The front half of a welding robot's forearm carries the tilting wrist and the two motors that drive it by belt.

Datum: the rear mounting face and the forearm's roll axis.
- Rear: M6 threads at 36, 72, 108 and 144° on a 118 mm circle, and at 265 and 275° on 140 mm (90° up). 6 mm dowels 70 mm to each side, 8 mm up.
- A 49 mm liner, 47 mm long, is pressed in on the axis from the rear.
- Tilt reducer: axis at 455 mm; flange 96 mm, seated 54 mm below the roll axis; spigot 78 × 12 mm; twelve M3 on 87 mm.
- Within 116 mm of the tilt axis, the wrist sweeps down to 45 mm below the roll axis. It tilts 135° each way, so at that depth it reaches only 95 mm back over the beam, and 115 mm level with the roll axis.
- Motors: 60 mm square, 72 mm tall, shafts down, 364 mm from the tilt axis, with 8 mm of belt adjustment. Each hangs on a 4 mm plate with three M4 screws.
- Belts: 6 mm wide, their middles 74 and 85 mm below the roll axis. A cover closes them in from below, on ten M4.
- On top: a cable guide on two M5, 262 mm from the rear face and 24 mm to each side; a spatter shield on two M5, at 170 and 220 mm, 48 mm out on the lower motor's side.
- The motors' wires come in through the rear face, 49 mm below the roll axis, to a clip and an earth screw, both M5.
- A 19 mm torch lead follows the roll axis and must stay accessible.
- About 320 N m bending, 92 N m torsion; spatter.
- 400 a year.

The torch lead needs the roll axis and the wrist needs the space above the reducer, so ahead of the rear collar the structure goes below and beside them. The beam is a channel, open downward for the belts, with side walls of about 7 mm. It is about 204 mm wide at the motors and 110 at the tilt axis.

The motors stand in two boxes, one each side, with at least 36 mm between them for the lead. Their roofs keep spatter off. The motors go in from below, onto milled decks at different heights, because the belts run one above the other.

At the boxes' rear outer corners a core radius of 5 mm would thin the walls to 2.5 and 3 mm under the roofs, and sand casting wants about 4. Both motor rooms therefore have a radius of 12 mm in that corner, which leaves 5 mm of wall.

Near the tilt axis the top drops to 49 mm below the roll axis, which leaves 4 mm under the wrist.

Boxes, channel and collar in one piece call for a casting: A356-T6 in sand, on its rim, with two cores. Milling from three sides then sets the rear face, the reducer's seat and the rim.

The model, in CadQuery:

```python
"""Forearm beam.

x runs forward along the roll axis and z up; the rear mounting face lies at x = 410.
J5 is the wrist's tilt axis, and J6 the torch's own roll axis ahead of it.
"""

import math
import cadquery as cq

FOREARM = 865
DRAFT = math.tan(math.radians(1.2))
STOCK = 2.5  # on the machined faces of castings
LEAD_IN = 0.5
PITCH = {3: 0.5, 4: 0.7, 5: 0.8, 6: 1, 8: 1.25, 10: 1.5, 16: 2}
CLEAR = {3: 3.4, 4: 4.5, 5: 5.5, 6: 6.6, 8: 9, 10: 11, 16: 18}
CENTRE = [(0, 0)]
FLAT_CORNER = 10
ZERO_NOTCH = (2, 1)


def seat(way, level, spot=(0, 0)):
    """The plane at a spot of a face, with its z along way."""
    axis, sign = "XYZ".index(way[1]), int(way[0] + "1")
    origin = cq.Vector(*spot[:axis], level, *spot[axis:])
    x_dir = cq.Vector(0, 1, 0) if axis == 0 else cq.Vector(1, 0, 0)
    return cq.Plane(origin, x_dir, cq.Vector(*[sign * (k == axis) for k in range(3)]))


def circle(pcd, angles, centre=(0, 0)):
    """Spots on a bolt circle, at the given angles or evenly spaced."""
    angles = [360 * k / angles for k in range(angles)] if isinstance(angles, int) else angles
    return [(centre[0] + pcd / 2 * math.cos(math.radians(a)), centre[1] + pcd / 2 * math.sin(math.radians(a))) for a in angles]


def box(u0, v0, u1, v1, r):
    return [(u0, v0, r), (u1, v0, r), (u1, v1, r), (u0, v1, r)]


def mirrored(half):
    """An outline from its half below the first axis."""
    return [*half, *((u, -v, *rest) for u, v, *rest in reversed(half))]


def outline(plane, corners, inset=0):
    """The closed wire through corners (u, v, radius), which run anticlockwise, less an inset all round."""
    bends = []
    for before, (u, v, r), after in zip([corners[-1], *corners], corners, [*corners[1:], corners[0]]):
        here = cq.Vector(u, v)
        a, b = (here - cq.Vector(*before[:2])).normalized(), (cq.Vector(*after[:2]) - here).normalized()
        turn = math.atan2(a.cross(b).z, a.dot(b))
        side, inward = math.copysign(1, turn), cq.Vector(-a.y - b.y, a.x + b.x).normalized()
        here = here + inward * (inset / math.cos(turn / 2))
        r = max(r - side * inset, 1) if r else 0
        run = r * abs(math.tan(turn / 2))
        bends.append((here - a * run, here + inward * (side * r * (1 / math.cos(turn / 2) - 1)), here + b * run))
    wire = cq.Workplane(plane).moveTo(bends[0][0].x, bends[0][0].y)
    for (start, middle, end), following in zip(bends, [*bends[1:], bends[0]]):
        if (start - end).Length > 1e-6:
            wire = wire.threePointArc(middle, end)
        if (following[0] - end).Length > 1e-6:
            wire = wire.lineTo(following[0].x, following[0].y)
    return wire.close()


def loft(sections):
    """A ruled body through level outlines (z, corners, inset)."""
    wires = [outline(seat("+Z", z), corners, inset).val() for z, corners, inset in sections]
    return cq.Workplane(obj=cq.Solid.makeLoft(wires, True))


def drafted(level, corners, up, edge=0):
    """A cast block that narrows upwards from its parting level, with rounded end edges."""
    block = loft([(level, corners, 0), (level + up, corners, up * DRAFT)])
    return block.faces(">Z").edges().fillet(edge) if edge else block


def prism(plane, corners, length, inset=0):
    return outline(plane, corners, inset).extrude(length, clean=False)


def turned(profile, at, angle=360):
    """A body of revolution about the z of a plane, from corners (r, z) or (r, z, radius), anticlockwise."""
    section = cq.Plane(at.origin, at.xDir, at.xDir.cross(at.zDir))
    return outline(section, [(*p, 0)[:3] for p in profile]).revolve(angle, (0, 0, 0), (0, 1, 0))


def rods(plane, spots, d, length):
    return cq.Workplane(plane).pushPoints(spots).circle(d / 2).extrude(length)


def turned_at(way, level, spots, profile):
    """The same body of revolution at each spot of a face."""
    return cq.Workplane().newObject([turned(profile, seat(way, level, s)).val() for s in spots])


def flat(way, level, spots, height):
    """The cutter for a milled face between two corners, R10."""
    at = seat(way, level)
    a, b = (at.toLocalCoords(seat(way, level, s).origin) for s in spots)
    return prism(at, box(min(a.x, b.x), min(a.y, b.y), max(a.x, b.x), max(a.y, b.y), FLAT_CORNER), height)


def recess(way, level, spots, d, height, fit=False):
    """The cutters for round recesses, from their floor."""
    r = d / 2
    mouth = [(r, height - LEAD_IN), (r + LEAD_IN, height)] if fit else [(r, height)]
    return turned_at(way, level, spots, [(0, 0), (r, 0), *mouth, (0, height)])


def holes(way, level, spots, d, depth):
    """The cutters for drilled or reamed holes, from their mouth."""
    return turned_at(way, level, spots, [(0, -depth), (d / 2, -depth), (d / 2, 0), (0, 0)])


def threads(way, level, spots, d, depth):
    """The cutters for tapped holes, from their mouth."""
    r = d / 2
    core, floor = r - PITCH[d] / 2, -depth - 4 * PITCH[d]
    return turned_at(way, level, spots, [(0, floor), (core, floor), (core, -depth), (r, -depth), (r, 0), (0, 0)])


def slot(way, level, spots, d, height):
    """The cutter for a straight cut between two spots, from its floor."""
    a, b = (seat(way, level, s).origin for s in spots)
    at = cq.Plane(a, b - a, seat(way, 0).zDir)
    return prism(at, box(-d / 2, -d / 2, (b - a).Length + d / 2, d / 2, d / 2), height)


def zero_notch(way, face, radii, angle, centre=(0, 0)):
    width, depth = ZERO_NOTCH
    return slot(way, face - int(way[0] + "1") * depth, [circle(2 * r, [angle], centre)[0] for r in radii], width, depth)


J5_UNIT_PCD, J5_UNIT_SCREW, J5_UNIT_COUNT, J5_UNIT_SPIGOT = 87, 3, 12, 78
J5_BELT = (282, 48, 30)  # teeth of the belt, the driven and the driving pulley
J6_BELT = (270, 24, 30)
BELT_PITCH = 3


def pitch_radius(teeth):
    return teeth * BELT_PITCH / (2 * math.pi)


def belt_centres(teeth, driven, driver):
    r1, r2 = pitch_radius(driven), pitch_radius(driver)
    free = teeth * BELT_PITCH - math.pi * (r1 + r2)
    return (free + math.sqrt(free ** 2 - 8 * (r1 - r2) ** 2)) / 4


TUBE_END = 410
BEAM_BOLTS = circle(118, (36, 72, 108, 144)), circle(140, (265, 275))  # through the collar, and inside the beam
BEAM_DOWELS = [(-70, 8), (70, 8)]
J5 = [(FOREARM, 0)]
BEAM_RIM, BEAM_TOP, BEAM_WALL, J5_SEAT = -78, -33, 6, -54
MOTOR_DECK = {-1: -63, 1: -74}  # by side: under the J5 and the J6 motor
BEAM_PLAN = mirrored([(TUBE_END - STOCK - 2, -76, 3), (428, -102, 12), (572, -102, 120), (780, -56, 200), (FOREARM + 55, -55, 54)])
MOTOR_Y, MOTOR_BOX_H = {-1: -61.5, 1: 53.5}, 82
MOTOR_BOX = [(TUBE_END - STOCK - 1, 21, 9), (555, 21, 9), (555, 101.5, 12), (429, 101.5, 12), (TUBE_END - STOCK - 1, 76, 9)]
J6_BOX, J6_EAVES, J6_ROOF_FALL = [(TUBE_END - STOCK - 1, 15, 9), (549, 15, 9), (549, 101.5, 12), *MOTOR_BOX[3:]], (522, 100, -14), (0.35, 0.75)
# The rooms' rear outer corners have R12, which keeps 5 mm of wall inside the boxes' cut-off corners
MOTOR_ROOMS = {-1: [(426, -94.5, 12), *box(426, -94.5, 545, -28.5, 5)[1:]],
               1: [(426, 29, 5), (460, 29, 3), (464, 22, 3), (542, 22, 5), (542, 94.5, 5), (426, 94.5, 12)]}
MOTOR_X = {side: FOREARM - math.sqrt(belt_centres(*b) ** 2 - MOTOR_Y[side] ** 2) for side, b in ((-1, J5_BELT), (1, J6_BELT))}
MOTOR_PLATE_SLOTS = [(-22, -37), (42, -37), (46, 16)]
MOTOR_PLATE_THREADS = {side: [(round(MOTOR_X[side]) + x, MOTOR_Y[side] + side * y) for x, y in MOTOR_PLATE_SLOTS] for side in (-1, 1)}
BELT_COVER_THREADS = mirrored([(419, -52), (590, -89), (700, -65.5), (805, -48)]) + circle(95, (-45, 45), J5[0])
J5_CASE_THREADS = circle(J5_UNIT_PCD, J5_UNIT_COUNT, J5[0])
GUIDE_X, GUIDE_LEVEL = 694, BEAM_TOP - 1
GUIDE_THREADS = [(GUIDE_X - 22, -24), (GUIDE_X - 22, 24)]
SHIELD_THREADS = [(580, 48), (630, 48)]
CLIP_LEVEL = -42
BEAM_CLIP = [(440, 14)]
BEAM_EARTH = [(440, -23)]
COLLAR_BORE, COLLAR_CORED = 49, 44
COLLAR_SEAT, COLLAR_FRONT = TUBE_END + 13, TUBE_END + 42
BEAM_FEATURES = [
    flat("-Z", BEAM_RIM, [(395, -110), (FOREARM + 66, 110)], STOCK + 1),
    *(flat("-Z", deck, [(464, side * 95), (570, -2)], STOCK + 1) for side, deck in MOTOR_DECK.items()),
    flat("-Z", -62, [(COLLAR_SEAT, -32), (COLLAR_SEAT + 24, 32)], 16),
    flat("-Z", -60, [(452, -11), (580, 11)], 17),  # the driver's way to the two lower screws
    recess("-Z", CLIP_LEVEL, BEAM_CLIP + BEAM_EARTH, 22, STOCK + 1),
    *(threads("-Z", MOTOR_DECK[side], spots, 4, 10) for side, spots in MOTOR_PLATE_THREADS.items()),
    threads("-Z", BEAM_RIM, BELT_COVER_THREADS, 4, 10),
    threads("-Z", CLIP_LEVEL, BEAM_CLIP + BEAM_EARTH, 5, 10),
    recess("+Z", J5_SEAT, J5, 116, STOCK + 4), recess("+Z", J5_SEAT - 14, J5, J5_UNIT_SPIGOT, 14, fit=True),
    flat("+Z", GUIDE_LEVEL, [(GUIDE_X - 38, -46), (GUIDE_X + 10, 46)], 3), flat("+Z", GUIDE_LEVEL, [(553, 14), (650, 66)], 3),
    flat("+Z", 27, [(COLLAR_FRONT, -76), (COLLAR_FRONT + 22, 76)], 44),
    threads("+Z", J5_SEAT, J5_CASE_THREADS, J5_UNIT_SCREW, 8),
    threads("+Z", GUIDE_LEVEL, GUIDE_THREADS + SHIELD_THREADS, 5, 11),
    zero_notch("+Z", J5_SEAT, (55, 49), 180, J5[0]),
    flat("-X", TUBE_END, [(-96, -90), (96, 90)], STOCK + 4),
    recess("-X", 428, [(0, -49)], 18, 18), recess("-X", TUBE_END + 48, CENTRE, COLLAR_BORE, 48, fit=True),
    holes("-X", TUBE_END, BEAM_BOLTS[0], CLEAR[6], COLLAR_FRONT - TUBE_END + 1), holes("-X", TUBE_END, BEAM_BOLTS[1], CLEAR[6], 15),
    holes("-X", TUBE_END, BEAM_DOWELS, 6.03, 8),
]


def under_roof(block, wall=0):
    """What lies under the roof of the J6 motor's box."""
    for along in (0, J6_ROOF_FALL[0]):
        roof = cq.Plane(cq.Vector(*J6_EAVES), cq.Vector(1, 0, -along), cq.Vector(-along, -J6_ROOF_FALL[1], -1))
        block = block.cut(cq.Workplane(roof).workplane(offset=wall).rect(600, 600).extrude(-300))
    return block


def beam_body():
    rim, rear = BEAM_RIM - STOCK, TUBE_END - STOCK - 3
    near, far = (drafted(rim, plan, deck + MOTOR_BOX_H - rim, edge=6) for plan, deck in zip((MOTOR_BOX, J6_BOX), MOTOR_DECK.values()))
    body = drafted(rim, BEAM_PLAN, BEAM_TOP - 14 - rim)
    body = body.union(loft([(BEAM_TOP - 14, BEAM_PLAN, (BEAM_TOP - 14 - rim) * DRAFT), (BEAM_TOP, BEAM_PLAN, 12)]))
    body = body.cut(prism(seat("-Y", 110), [(716, BEAM_TOP + 2, 0), (756, J5_SEAT + 5, 30), (940, J5_SEAT + 5, 0), (940, BEAM_TOP + 2, 0)], 220))
    body = body.union(near.mirror("XZ")).union(under_roof(far))
    body = body.union(drafted(rim, box(436, -104, 496, -92, 3), 57, edge=1))  # the step on the J5 motor's box
    collar = [(0, rear), (79, rear), (78, 426, 3), (73, 429, 2), (70, 453.5, 7), (0, 455.5)]
    body = body.union(turned(collar, seat("+X", 0), 180))
    for half, front in ((40, 457.3), (81, 425)):
        body = body.union(drafted(rim, box(rear - 2, -half, front, half, 3), 0.5 - rim))
    body = body.union(drafted(70, box(rear, -12, 425, 12, 2), 10))
    return body.intersect(drafted(rim, box(rear, -120, 950, 120, 0), 170))


def beam_cores():
    below = seat("+Z", BEAM_RIM - 25)
    belts = (
        prism(below, BEAM_PLAN, 25 + 23, BEAM_WALL + 1)
        .union(prism(below, mirrored([(574, -80, 10), (712, -51, 10)]), 25 + 36))
        .union(prism(below, box(420, -40, 464, 40, 4), 25 + 38))
    )
    for deck, edge in zip(MOTOR_DECK.values(), (-110, 4)):
        belts = belts.cut(prism(seat("+Z", deck - STOCK), box(470, edge, 562, 110, 0), 40))
    for side, deck in MOTOR_DECK.items():
        room = prism(below, MOTOR_ROOMS[side], 25 + deck + MOTOR_BOX_H - BEAM_WALL - BEAM_RIM)
        belts = belts.union(under_roof(room, BEAM_WALL - 1) if side > 0 else room)
    belts = (
        belts.cut(prism(below, box(400, -110, COLLAR_SEAT + 2, 110, 0), 130))  # rear wall
        .cut(turned([(0, -12), (62, -12), (76, 0), (0, 0)], seat("+Z", J5_SEAT, J5[0])))  # the J5 boss reaches well past its spot face
        .cut(rods(seat("+Z", BEAM_RIM - STOCK - 1), BELT_COVER_THREADS, 13, 50))
        .cut(rods(seat("+Z", CLIP_LEVEL - STOCK), BEAM_CLIP + BEAM_EARTH, 14, 10))
        .union(rods(seat("+Z", BEAM_RIM), J5, J5_UNIT_SPIGOT - 2 * STOCK, 45))
    )
    return belts, rods(seat("+X", 385), CENTRE, COLLAR_CORED, 73.5)


beam = beam_body()
for core in beam_cores():
    beam = beam.cut(core)
for feature in BEAM_FEATURES:
    beam = beam.cut(feature, clean=False)

result = beam
```
